The generator's petrol tank hangs by its welded seam at four bolts and must not touch the frame metal to metal. Each bolt gets two cushions, one above the seam and one below. I want one shape for both places.

Datum is the middle of the seam, where two sheets of 0.91 mm meet. The hole through them is 14.5 mm, and the seam's edge is 11 mm from its centre. A steel collar round the bolt is 11.1 mm outside and 10 mm long, centred on the datum. The bolt clamps a 22 mm washer and the frame's rail against its ends, and the cushions should be under squeeze when they touch.

The tank weighs about 4 kg and holds 8.2 kg of petrol. At 5 g each bolt carries 12.2 × 49 / 4 = 150 N.

Expect engine vibration, spilt petrol and −15 °C. Eight per set make 240,000 a year.

One shape serves above and below because its neck is 0.91 long, the thickness of one sheet. Two necks meet in the middle of the hole and line it fully. The neck fills the space between the 11.1 collar and the 14.5 hole, so 1.7 of rubber keeps the tank off the steel sideways too.

Each cushion is 5.6 high. A pair stands 11.2 against a collar of 10, so tightening the bolt squeezes each by 0.6. The rubber outside the seam is 4.7 thick, which makes 13%. The collar then stops the bolt, and the squeeze does not depend on the fitter.

At the seam the cushion is 21 across and stays 0.5 inside the seam's edge. There it bears on 181 mm², so 150 N gives 0.8 MPa. It widens to 23 at the outer face, where the mould parts, and so draws freely.

NBR withstands spilt petrol. At 240,000 a year it is pressed in a mould.

The model, in OpenSCAD:

```openscad
// Tank cushion. One above the seam and one below; their necks meet in its hole, and the bolt squeezes them down to the collar.

$fn = 96;

GA20 = 0.91;
CUSHION_H = 10;
CUSHION_NECK = 14.5;
WIDE_COLLAR = [11.112, 2.3];

CUSHION_TOP = CUSHION_H / 2 + 0.6;

bore = WIDE_COLLAR[0] / 2;
neck = CUSHION_NECK / 2;

rotate_extrude()
    polygon([
        [bore, 0],
        [neck, 0],
        [neck, GA20],
        [10.5, GA20],
        [11.5, CUSHION_TOP],
        [bore, CUSHION_TOP]
    ]);
```
